Seal wanted between an electronics box and its flat lid, on a boat. Datum is the centre of the box's mouth.

The mouth measures 229 × 177 mm with corners of about 21 mm, and a flat rim runs round it, out to 268 × 216 mm. The rim is thin formed plastic and not perfectly flat. Ten 8 mm holes pierce it at x = -90, 0 and 90 with y = ±101, and at x = ±127 with y = ±45; the seal must pass inside them. Hard stops hold the 3 mm acrylic lid 5 mm above the rim.

The lid must not bow between its screws, so the closing force should stay under 100 N in all. It meets rain, spray and sometimes a splash of pond water. The lid is opened often. 20 a year, plus spares.

The stops fix the gap at 5 mm, so the free thickness sets the seal. At 7 mm the sponge is squeezed by 2 mm, or 29%, which follows an uneven rim and recovers each time the lid is opened. A very soft EPDM sponge should need only about 65 N for that all round, which the thin lid bears without bowing; to be tested.

The ring is 7 mm wide, from 230 × 178 mm inside to 244 × 192 mm outside. That keeps it just outside the mouth's edge and 1 mm inside the screw holes, so no screw pierces the seal. Its corners follow the mouth's at an even width.

It is laser-cut in one piece from self-adhesive sheet, so it has no butt joint to leak, and it stays on the rim when the lid comes off.

CAD program (build123d, mm):

```python
"""Tub gasket. It runs round the tub's rim, inside the screws; it is drawn at its free thickness."""

from build123d import *

TUB_L = 232
TUB_W = 180
TUB_CORNER = 22
GASKET_T, GASKET_W = 7, 7  # very soft EPDM sponge: about 65 N at 29%


def round_the_tub(grow):
    with BuildSketch() as outline:
        RectangleRounded(TUB_L + 2 * grow, TUB_W + 2 * grow, TUB_CORNER + grow)
    return outline.sketch


outside, inside = round_the_tub(GASKET_W - 1), round_the_tub(-1)
with BuildPart() as gasket:
    with BuildSketch():
        add(outside)
        add(inside, mode=Mode.SUBTRACT)
    extrude(amount=GASKET_T)

result = gasket.part
```
